Children look down at this toy robot, yet its eyes must still seem lit. Each eye takes light from two small lamps deep in the head and shows it behind a tinted visor. Heights are in mm above the lamp board, on the eye's axis.

- Lamps: one green and one blue, side by side at the centre, less than 1 high. Don't touch them.
- An opaque hood surrounds them. Its flat top is at 14.4, 10 across, with a central hole of 4.1.
- The visor's inner face is at 19.5.
- The glow should be seen from the front, from the side and from 45° above, and the two colours should mix.
- The eye goes in from the front and must stay in through 0.85 m drops.
- Two per toy: 200,000 a year.

The lamps sit about 14 mm below the place where the light is wanted, so the eye is a light pipe and a diffuser in one. Clear polycarbonate carries the light and takes the drops; injection moulding gives a polished pipe and a frosted dome in the same shot.

The pipe starts 1.3 mm above the board, close over the lamps without touching them. It is 3.6 mm across there and widens to about 3.9 mm at the hood's top, which gives it draft and still passes the 4.1 mm hole. Green and blue mix on the way up.

The head is 7 mm across and rests on the hood, where it covers the hole and can be cemented. It has a short upright rim of 0.8 mm and then a dome, 2.4 mm high in all. A flat end would shine mostly forwards; the frosted dome and rim also scatter light up and sideways. The top lies at 16.8 mm, 2.7 mm behind the visor.

The part in build123d (millimetres):

```python
"""Eye lens. A clear light pipe with a frosted dome, which glows to every side; z = 0 is the face of the lamp board, and z runs up the eye's axis."""

import math
from build123d import *

LEAN = 0.75
EYE_REACH = 13
MASK_T = 1.4
EYE_D, EYE_RIM, EYE_RISE, PIPE_D, PIPE_GAP = 7, 0.8, 2.4, 3.6, 1.3  # each eye's dome, and the light pipe that ends just over its lamps


def peg(start, end, d, draft=LEAN):
    """A round boss or hole, d across at start, that widens towards end."""
    way = Vector(end) - Vector(start)
    grow = way.length * math.tan(math.radians(draft))
    return Solid.make_cone(d / 2, d / 2 + grow, way.length, Plane(start, z_dir=way)) if draft else Solid.make_cylinder(d / 2, way.length, Plane(start, z_dir=way))


def peg_z(x, y, z0, z1, d, draft=LEAN):
    return peg((x, y, z0), (x, y, z1), d, draft)


seat = MASK_T + EYE_REACH
with BuildPart() as lens:
    with BuildSketch(Plane.XZ):
        with BuildLine():
            Polyline((0, seat + EYE_RISE), (0, seat), (EYE_D / 2, seat), (EYE_D / 2 - 0.05, seat + EYE_RIM))
            TangentArc((0, seat + EYE_RISE), (EYE_D / 2 - 0.05, seat + EYE_RIM), tangent=(1, 0))
        make_face()
    revolve(axis=Axis.Z)
    add(peg_z(0, 0, PIPE_GAP, seat, PIPE_D))

result = lens.part
```
